At least 40 filled Petri dishes, with lids up to 92.5 mm across, 16 mm of stack height and about 30 g each, travel together on this carrier through the airlock of a glove box. It lies loose on a flat floor, goes in by a front hatch 198 mm wide and 193 mm high, and is drawn by gloved fingers to the left or right through side openings 206 mm wide and 232 mm high, all level with that floor. It is wiped with detergent or dilute peroxide, and 50 are needed a year.

Four stacks of eleven make 44 dishes. Two lids side by side take 185 mm, so the inside is 186 mm and, with 3 mm walls, the outside 192 mm square. That leaves 3 mm a side in the hatch and 7 mm in the side openings. The stacks top out at 3 + 11 x 16 = 179 mm, under the hatch's 193 mm.

I cut it flat from 3 mm acrylic and bend up four edges hot, with open corners, so it needs no tool and no joints. The full load is only 44 x 0.03 x 9.81 = 13 N.

Three edges are lips 20 mm high. They keep the bottom dishes in, leave the stacks open to the fingers, and give something to pull from the front, left or right. The fourth edge, at the back, where nobody reaches in, stands 75 mm high and steadies the stacks.

The part in FreeCAD (millimetres):

```python
"""Transfer tray."""

import FreeCAD as App
import Part
from FreeCAD import Vector

CARRIER, CARRIER_BACK, CARRIER_LIP, CARRIER_T = 192, 75, 20, 3  # transfer tray for four stacks of eleven dishes


def flange(w, depth, t, r):
    """The bend and flange on the front edge of a square pan."""
    x = w / 2 - t - r
    root = Part.makePlane(2 * x, t, Vector(-x, -x, 0), Vector(0, -1, 0), Vector(1, 0, 0)) if False else Part.Face(
        Part.makePolygon([Vector(-x, -x, 0), Vector(x, -x, 0), Vector(x, -x, t), Vector(-x, -x, t), Vector(-x, -x, 0)]))
    bend = root.revolve(Vector(0, -x, t + r), Vector(-1, 0, 0), 90)
    end = w / 2 - t - 0.3  # the flange ends 0.3 short of its neighbour
    leg = Part.makeBox(2 * end, t, depth - t - r, Vector(-end, -w / 2, t + r))
    return bend.fuse(leg)


def square_pan(w, depths, t, r):
    """A folded pan with open corners: its flat floor, and a flange on each edge, counterclockwise from the front."""
    x = w / 2 - t - r
    floor = Part.makeBox(2 * x, 2 * x, t, Vector(-x, -x, 0))
    flanges = [flange(w, depth, t, r).rotated(Vector(0, 0, 0), Vector(0, 0, 1), 90 * k)
               for k, depth in enumerate(depths)]
    return floor.multiFuse(flanges).removeSplitter()


# three low lips to draw it by
tray = square_pan(CARRIER, [CARRIER_LIP, CARRIER_LIP, CARRIER_BACK, CARRIER_LIP], CARRIER_T, CARRIER_T)

result = tray
Part.show(result)
```
